This is the chassis floor of a small robot car; 2,000 a year. Datum: the middle of the rear axle, x forward, y to each side, in mm.

It carries, all with M3 screws from below:
- posts of the deck above: (-29.5, 49.5), (171, 31.5)
- motor brackets, under the floor: (±17, 26), (±17, 50). They set the rear axle's direction, and nobody can hold a nut there
- steering standoffs: (135, 38.5), (145, 38.5)
- servo bracket: (155.5, 24.3), (164.5, 24.3)
- bumper pillars: (183, 31.5)

Steering pivots turn in it on 4.95 mm bushes at (140, 53). Steered front tyres swing in to y = 52 near x = 105, and to y = 56 near x = 174.

The worst load is 117 N down on the two front posts, with the car standing on axles at x = 0 and 140. Indoor use. Leave spare holes for users and for cable ties.

One flat plate holds both axles, so their positions come from a single cutting program. I laser cut it from 2 mm aluminium 6061-T6 and anodise it. The two 5 mm pivot bores are reamed afterwards, because a bush turns in them.

The plate is 114 mm wide at the motors and narrows to 80 mm by x = 106, which clears the steered tyres. Ears reach out to y = 59 at the pivots and leave 3.5 mm of metal outside each bore.

The front posts overhang the axle by 31 mm: 117 x 31 = 3,630 N mm there. Where the plate is 80 mm wide, just behind the ears, about 3,290 N mm is left, and 3,290 / 53 = 62 MPa against a yield of 276.

Holes that only clear a screw are 3.4 mm. The standoffs' are 3.2, since they locate the pivots. The motor brackets get 4.2 mm holes for pressed-in M3 nuts, so nothing has to be held from above.

CAD program (CadQuery, mm):

```python
"""Lower deck."""

import math

import cadquery as cq

WHEELBASE = 140
KINGPIN_Y = 53
M2, M25, M3, M4 = 2, 2.5, 3, 4
CLEAR = {M2: 2.2, M25: 2.7, M3: 3.4, M4: 4.3}
CLOSE_HOLE = 3.2  # for the M3 screws of the steering standoffs, which locate the kingpins
CLINCH_HOLE = 4.2
SHEET = 2
DECK_REAR, DECK_FRONT, DECK_Y, NOSE_Y = -34.5, 191.5, 57, 40
REAR_POST, FRONT_POST = (-29.5, 49.5), (171, 31.5)
LOWER_OUTLINE = [(DECK_REAR, DECK_Y, 5), (76, DECK_Y, 10), (106, NOSE_Y, 10), (127, NOSE_Y, 3), (134, 59, 5), (146, 59, 5), (150, NOSE_Y, 3), (DECK_FRONT, NOSE_Y, 11)]
TIE_SPAN = 10
BATTERY_TIE, SERVO_TIE = (-26, -11.5, 0), (108, 0, 90)  # x, y, angle on the lower deck
SPARE_D = 3
LOWER_PAIRS = [(36, 51), (50, 35), (76, 35), (100, 30), (112, 33), (152, 34), (163, 34), (186, 14), (186, 21)]
LOWER_SLOT_PAIRS = [(59, 50, 20, 3, 0), (59, 10, 14, 3, 0), (85, 24, 12, 3, 90)]
LOWER_NOSE_SLOT = (186, 0, 14, 3, 90)
BRACKET_HOLE_X = 17
BRACKET_HOLE_YS = (26, 50)
STANDOFF_Y = 38.5
STANDOFF_STEP = 5
KINGPIN_BORE = 5
SERVO_HOLE_Y = 24.3
SERVO_X = 144.5
CRADLE_HOLE_XS = (11, 20)
BUMPER_SCREW = (183, 31.5)
SIDES = (1, -1)  # left, right


def pairs(points):
    """Each row on the left and on the right."""
    return [(x, s * y, *rest) for x, y, *rest in points for s in SIDES]


def rounded(corners):
    """A polygon of (x, y, radius) corners."""
    points = [(x, y) for x, y, _ in corners]
    outline = cq.Sketch().polygon(points + points[:1])
    for x, y, radius in corners:
        outline = outline.vertices(cq.selectors.NearestToPointSelector((x, y, 0))).fillet(radius).reset()
    return outline


def symmetric(left_half):
    return rounded([(x, -y, r) for x, y, r in left_half] + left_half[::-1])


def polar(diameter, count, start=0):
    angles = [math.radians(start + 360 * k / count) for k in range(count)]
    return [(diameter / 2 * math.cos(a), diameter / 2 * math.sin(a)) for a in angles]


POSTS = pairs([REAR_POST, FRONT_POST])
BRACKET_BOLTS = pairs([(s * BRACKET_HOLE_X, y) for s in SIDES for y in BRACKET_HOLE_YS])
CRADLE_BOLTS = pairs([(SERVO_X + x, SERVO_HOLE_Y) for x in CRADLE_HOLE_XS])
STANDOFFS = pairs([(WHEELBASE + s * STANDOFF_STEP, STANDOFF_Y) for s in SIDES])
KINGPINS = pairs([(WHEELBASE, KINGPIN_Y)])
SPACERS = pairs([BUMPER_SCREW])
LOWER_TIE_HOLES = [(x + u, y + v) for x, y, angle in (BATTERY_TIE, SERVO_TIE) for u, v in polar(TIE_SPAN, 2, angle)]

deck = (
    cq.Workplane("XY")
    .placeSketch(symmetric(LOWER_OUTLINE))
    .extrude(SHEET)
    .pushPoints(POSTS + CRADLE_BOLTS + SPACERS)
    .circle(CLEAR[M3] / 2)
    .cutBlind(SHEET)
    .pushPoints(STANDOFFS)
    .circle(CLOSE_HOLE / 2)
    .cutBlind(SHEET)
    .pushPoints(BRACKET_BOLTS)
    .circle(CLINCH_HOLE / 2)
    .cutBlind(SHEET)
    .pushPoints(KINGPINS)
    .circle(KINGPIN_BORE / 2)
    .cutBlind(SHEET)
    .pushPoints(pairs(LOWER_PAIRS) + LOWER_TIE_HOLES)
    .circle(SPARE_D / 2)
    .cutBlind(SHEET)
)
for x, y, length, width, angle in pairs(LOWER_SLOT_PAIRS) + [LOWER_NOSE_SLOT]:
    deck = deck.pushPoints([(x, y)]).slot2D(length, width, angle).cutBlind(SHEET)

result = deck
```
